This is the lower half of a quadcopter's centre frame. It meets the upper half at the arm plane, z = 0 (x forward, y left), and with it clamps four arm stubs and two leg sockets. Each has a 28 mm round shank with an octagonal neck, 24 mm across flats, 13 to 31 mm inside the frame's wall; behind the neck the shank is round again and ends 36 mm inside. Their axes cross the wall at (119.5, ±87), heading 58.5 degrees outward; at (-128, ±65), heading 125 and rolled 22.5 degrees; and at (0, ±56), square to the side. A rotor lifts with 40 N, up to 334 mm outside the wall. A 1 kg gimbal hangs on M3 screws at (62 and 92, ±20), its leads in a 12 mm grommet at (77, 0). Inside sit a controller on grommets at (±40, ±18), z = -29, 12 mm cameras at (-70, ±25), a 20 × 10 ranger between them and a 14 mm beacon at (-92, 0). Rain gets in; 10,000 a year.

Six clamped roots, many bosses and 10,000 a year point to one injection moulding. I choose PA6-GF30 for stiffness, with 2.2 mm walls.

A front arm brings 40 N × 334 mm = 13.4 N m. Its stub bears up against the upper frame at the wall and down on this half about 26 mm further in, so the inner end presses with 500 N. Two 1.6 mm ribs, 25 and 30 mm inside the wall, share that, and a third stands at 14 mm. The ribs are cut to the octagon, so the flats also set each stub's angle. The leg sockets get two ribs each.

The round end of each arm stub reaches down to z = -14, but the floor's inner face lies at -13.8; on a plain floor those 0.2 mm would keep the neck from settling on its ribs. So the floor has a round groove of 28.6 mm diameter on each arm stub's axis, from 32 to 37 mm inside the wall, which clears the end by 0.3 mm and leaves 1.7 mm of plastic. I ask the upper half's designer for the same four grooves, and for two more over the round ends of the leg sockets, which the belly clears only on this side; those two stop at 36.5 mm, short of the ribs under the deck.

Sixteen screws draw the halves together, two beside each root and four between. They enter from below through deep wells and bear on 3 mm of plastic. The belly drops to z = -36 to make room for the controller. A lip 1.5 mm high laps the upper frame's seam, and four slots in the floor let water out.

CAD program (CadQuery, mm):

```python
"""Lower frame."""

import math
import cadquery as cq

FRONT_MOTOR, FRONT_HEADING, FRONT_LENGTH = (294, 372), 58.5, 292  # length: hinge to motor axis
REAR_MOTOR, REAR_HEADING, REAR_LENGTH = (-294, 303), 125, 248
REAR_TILT = 22.5  # the rear hinges lean, so that these arms fold up over the front ones
GLUE = 0.1
ROOT_D = 28
ROOT_FLATS = 24
ROOT_NECK = (-31, -13)  # the octagonal neck, from the frame's wall
END_GROOVE = (28.6, -37, -32)  # in the floor, clear of an arm stub's round end: diameter, and place from the frame's wall
HORN = 42  # frame's wall to hinge
WALL = 2.2
WAIST, DECK_Z, BELLY_Z, HORN_HALF = 56, 16, -36, 23
BELLY = [(113, 30, 12), (84, 52, 12), (-84, 52, 12), (-113, 13, 10)]
ROOT_SCREW = (-22, 17.5)
DRAINS = [(x, side * y) for x, y in ((76, 32), (-84, 15)) for side in (1, -1)]  # slots in the belly
ARM_SADDLES = (ROOT_NECK[0] + 1, ROOT_SCREW[0] - 3, ROOT_NECK[1] - 1)  # ribs round a stub's neck: the inner two share the 500 N of full thrust
FRAME_SCREWS = [(48, 44), (48, -44), (-58, 40), (-58, -40)]
FLIGHT_Z = -27.5
FLIGHT_SCREWS = [(sx * 40, sy * 18) for sx in (1, -1) for sy in (1, -1)]
ISOLATOR_LIP = 1.5
DOWN_SENSORS = (-70, 25)
LOW_BEACON_X = -92
SENSOR_BODY = 14
LENS_D = 12
RANGER_SIZE = (20, 10)
BEACON_D = 14
BRACKET_SCREWS = [(x, sy * 20) for x in (62, 92) for sy in (1, -1)]
LEAD_HOLE = (77, 0, 12)  # in the belly


def pos(x, y, z=0.0):
    return cq.Location(cq.Vector(x, y, z))


def spin(degrees):
    """A turn about z."""
    return cq.Location(cq.Vector(0, 0, 0), cq.Vector(0, 0, 1), degrees)


X_UP = cq.Location(cq.Vector(0, 0, 0), cq.Vector(0, 1, 0), 90)  # lay a feature's z along x


def slope(degrees):
    return math.tan(math.radians(degrees))


def polar(r, degrees):
    return r * math.cos(math.radians(degrees)), r * math.sin(math.radians(degrees))


def both(half):
    """A whole outline, anticlockwise, from its left half."""
    return [*half, *[(x, -y, r) for x, y, r in reversed(half)]]


def oblong(x0, x1, y0, y1, r=0.0):
    return [(x1, y1, r), (x0, y1, r), (x0, y0, r), (x1, y0, r)]


def centred(length, width, r=0.0):
    return oblong(-length / 2, length / 2, -width / 2, width / 2, r)


def outline(corners, z=0.0, inset=0.0):
    """The wire at height z round anticlockwise corners (x, y, radius), drawn in by inset."""
    spots, bends = [cq.Vector(x, y, z) for x, y, _ in corners], []
    for k, spot in enumerate(spots):
        a, b = (spot - spots[k - 1]).normalized(), (spots[(k + 1) % len(spots)] - spot).normalized()
        turn, inward = math.atan2(a.cross(b).z, a.dot(b)), cq.Vector(-a.y - b.y, a.x + b.x, 0).normalized()
        spot = spot + inward * (inset / math.cos(turn / 2))
        r = corners[k][2] and max(corners[k][2] - (inset if turn > 0 else -inset), 0.3)
        run, sag = r * math.tan(abs(turn) / 2), math.copysign(r / math.cos(turn / 2) - r, turn)
        bends.append((spot - a * run, spot + inward * sag, spot + b * run) if r else (spot,))
    edges = []
    for bend, following in zip(bends, bends[1:] + bends[:1]):
        if len(bend) > 1:
            edges.append(cq.Edge.makeThreePointArc(*bend))
        edges.append(cq.Edge.makeLine(bend[-1], following[0]))
    return cq.Wire.assembleEdges(edges)


def stack(corners, *levels):
    """A solid through one outline at levels (z, inset): drafted walls and chamfers."""
    return cq.Solid.makeLoft([outline(corners, z, inset) for z, inset in levels], True)


def drafted(corners, z0, z1, draft=1.0):
    """An extrusion from z0 that narrows toward z1."""
    if not draft:
        return cq.Solid.extrudeLinear(outline(corners, z0), [], cq.Vector(0, 0, z1 - z0))
    return stack(corners, (z0, 0), (z1, abs(z1 - z0) * slope(draft)))


def tub(corners, levels, wall=0.0):
    """The body of a shell, its levels running from the open rim to the closed end; with wall, the room inside it."""
    if not wall:
        return stack(corners, *levels)
    way = math.copysign(1, levels[-1][0] - levels[0][0])
    spots = [cq.Vector(inset, way * z, 0) for z, inset in levels]
    runs = [*((b - a).normalized() for a, b in zip(spots, spots[1:])), cq.Vector(1, 0, 0)]
    normals = [cq.Vector(run.y, -run.x, 0) for run in runs]
    moved = [spots[0] + cq.Vector(wall / runs[0].y, 0, 0) - runs[0] * 0.5]
    moved += [spot + (m + n) * (wall / (1 + m.dot(n))) for spot, m, n in zip(spots[1:], normals, normals[1:])]
    return stack(corners, *[(way * spot.y, spot.x) for spot in moved])


def peg(d, z0, z1, draft=0.0):
    """A pin or boss along z, d across at z0, that narrows toward z1."""
    profile = [(0, z0), (d / 2, z0), (d / 2 - abs(z1 - z0) * slope(draft), z1), (0, z1)]
    return cq.Workplane("XZ").polyline(profile).close().revolve(360, (0, 0, 0), (0, 1, 0)).val()


def slot(length, width, z0, z1, draft=0.0):
    """A round-ended slot or plug, long in x."""
    return drafted(centred(length, width, width / 2 - 0.05), z0, z1, draft)


def octagon(flats, turn=0.0):
    return [(*polar(flats / 2 / math.cos(math.pi / 8), turn + 45 * k), 0) for k in range(8)]


def spots(points):
    return [pos(x, y) for x, y in points]


def placed(places, *solids):
    """The solids, repeated at each place."""
    return cq.Workplane().newObject([solid.moved(place) for place in places for solid in solids])


SIDES = (1, -1)
ARM_LENGTHS = (FRONT_LENGTH, FRONT_LENGTH, REAR_LENGTH, REAR_LENGTH)
ARM_ROLLS = (0, 180, 180 - REAR_TILT, REAR_TILT)
TIPS = [pos(x, side * y) * spin(side * heading) for (x, y), heading in ((FRONT_MOTOR, FRONT_HEADING), (REAR_MOTOR, REAR_HEADING)) for side in SIDES]
ARM_ROOTS = [tip * pos(-length - HORN, 0) for tip, length in zip(TIPS, ARM_LENGTHS)]
LEG_ROOTS = [pos(0, side * WAIST) * spin(side * 90) for side in SIDES]


def at(place, x=0.0, y=0.0):
    return (place * pos(x, y)).toTuple()[0][:2]


def belly_face(x, y):
    return cq.Location(cq.Vector(x, y, BELLY_Z + WALL), cq.Vector(1, 0, 0), 180) * spin(90)


DOWN_CAMERAS, DOWN_RANGER = [belly_face(DOWN_SENSORS[0], side * DOWN_SENSORS[1]) for side in SIDES], belly_face(DOWN_SENSORS[0], 0)
LOW_BEACON = belly_face(LOW_BEACON_X, 0)
ROOT_SPOTS = [at(root, ROOT_SCREW[0], side * ROOT_SCREW[1]) for root in ARM_ROOTS + LEG_ROOTS for side in SIDES]


def horn(root, back, side, r):
    return (*at(root, -back, side * HORN_HALF), r)


FRAME = [horn(ARM_ROOTS[0], 40, -1, 14), horn(ARM_ROOTS[0], 0, -1, 3), horn(ARM_ROOTS[0], 0, 1, 3), horn(ARM_ROOTS[0], 40, 1, 14), (44, 65, 8), (32, WAIST, 8),
         (horn(ARM_ROOTS[2], 28, -1, 0)[0], WAIST, 14), horn(ARM_ROOTS[2], 0, -1, 3), horn(ARM_ROOTS[2], 0, 1, 3), horn(ARM_ROOTS[2], 44, 1, 12)]
FRAME_LEVELS = [(0, 0), (-9, 0.25), (-DECK_Z, 6)]
BELLY_LEVELS = [(-6, 0), (-27, 0.6), (BELLY_Z, 9)]
SCREW_LAND = 3  # what a screw's head bears on


def frame_bodies(wall=0.0):
    return cq.Workplane(obj=tub(both(FRAME), FRAME_LEVELS, wall)).union(tub(both(BELLY), BELLY_LEVELS, wall))


def frame_wells():
    """The wells of the screws that draw the two frames together."""
    return placed(spots(ROOT_SPOTS + FRAME_SCREWS), peg(5.9, -SCREW_LAND, BELLY_Z - 1, -0.55))


def frame_shell():
    """The frame, with the saddles for the arm stubs and leg sockets and its screw bosses."""
    fittings = cq.Workplane()
    for roots, saddles in ((ARM_ROOTS, ARM_SADDLES), (LEG_ROOTS, ARM_SADDLES[::2])):
        ribs = [drafted(oblong(x - 0.8, x + 0.8, -HORN_HALF + 0.5, HORN_HALF - 0.5), 0, BELLY_Z, -0.55) for x in saddles]
        fittings = fittings.union(placed(roots, *ribs))
    webs = [root * pos(ROOT_SCREW[0], 0) * spin(turn) for root in ARM_ROOTS for turn in (0, 180)]
    fittings = (
        fittings
        .union(placed(spots(ROOT_SPOTS + FRAME_SCREWS), peg(8.8, 0, BELLY_Z, -0.55)))
        .union(placed(webs, drafted(oblong(-2.4, 2.4, ROOT_SCREW[1], HORN_HALF), 0, BELLY_Z, -0.55)))
        .intersect(frame_bodies(WALL / 2))
    )
    lip = cq.Workplane(obj=stack(both(FRAME), (-0.5, 1.2), (1.5, 1.28))).cut(stack(both(FRAME), (-1, WALL + 0.1), (2, WALL)))
    shell = frame_bodies().cut(frame_bodies(WALL)).union(fittings).union(lip)
    relief = cq.Workplane().box(9, ROOT_D + 1, 2, centered=(False, True, False)).translate((-8, 0, 0)).val()
    for root, roll in zip(ARM_ROOTS + LEG_ROOTS, (*ARM_ROLLS, 0, 0)):
        neck = octagon(ROOT_FLATS, roll % 45)
        if roll % 45:
            neck = [*neck[:2], (0, ROOT_FLATS / 2 + 0.15, 0), *neck[2:6], (0, -ROOT_FLATS / 2 - 0.15, 0), *neck[6:]]
        shell = (
            shell
            .cut(placed([root * X_UP], peg(ROOT_D, ROOT_NECK[1] + 1, 3), drafted(neck, ROOT_NECK[0] - 1, ROOT_NECK[1] + 1.5, 0)))
            .cut(placed([root], relief))
        )
    return shell


def lens_hole(d=LENS_D, length=WALL + 2):
    return peg(d + GLUE, -0.6, length)


def ranger_hole():
    return slot(RANGER_SIZE[0] + GLUE, RANGER_SIZE[1] + GLUE, -0.6, WALL + 2)


def camera_rib():
    """Beside a camera in the belly: it clocks the square body."""
    return drafted(oblong(-5, 5, SENSOR_BODY / 2 + 0.03, SENSOR_BODY / 2 + 1.3), 0.5, -2.5, 0.6)


floor = BELLY_Z + WALL
result = (
    frame_shell()
    .cut(placed([root * X_UP for root in ARM_ROOTS], peg(*END_GROOVE)))
    .cut(frame_wells())
    .cut(placed(spots(ROOT_SPOTS + FRAME_SCREWS), peg(3.2, -SCREW_LAND - 1, 2)))
    .union(placed(spots(FLIGHT_SCREWS), peg(6, floor - 0.5, FLIGHT_Z - ISOLATOR_LIP, 1)))
    .cut(placed(spots(FLIGHT_SCREWS), peg(1.8, FLIGHT_Z - ISOLATOR_LIP, floor - 0.7, 0.6)))
    .cut(placed(spots(BRACKET_SCREWS), peg(3.4, BELLY_Z - 1, floor + 1)))
    .cut(placed(spots(DRAINS), slot(6, 1, BELLY_Z, floor + 1, -5)))
    .union(placed(DOWN_CAMERAS, camera_rib()))
    .cut(placed(DOWN_CAMERAS, lens_hole()))
    .cut(placed([DOWN_RANGER], ranger_hole()))
    .cut(placed([LOW_BEACON], lens_hole(BEACON_D)))
    .cut(placed([pos(*LEAD_HOLE[:2])], peg(LEAD_HOLE[2], BELLY_Z - 1, floor + 1)))
)
```
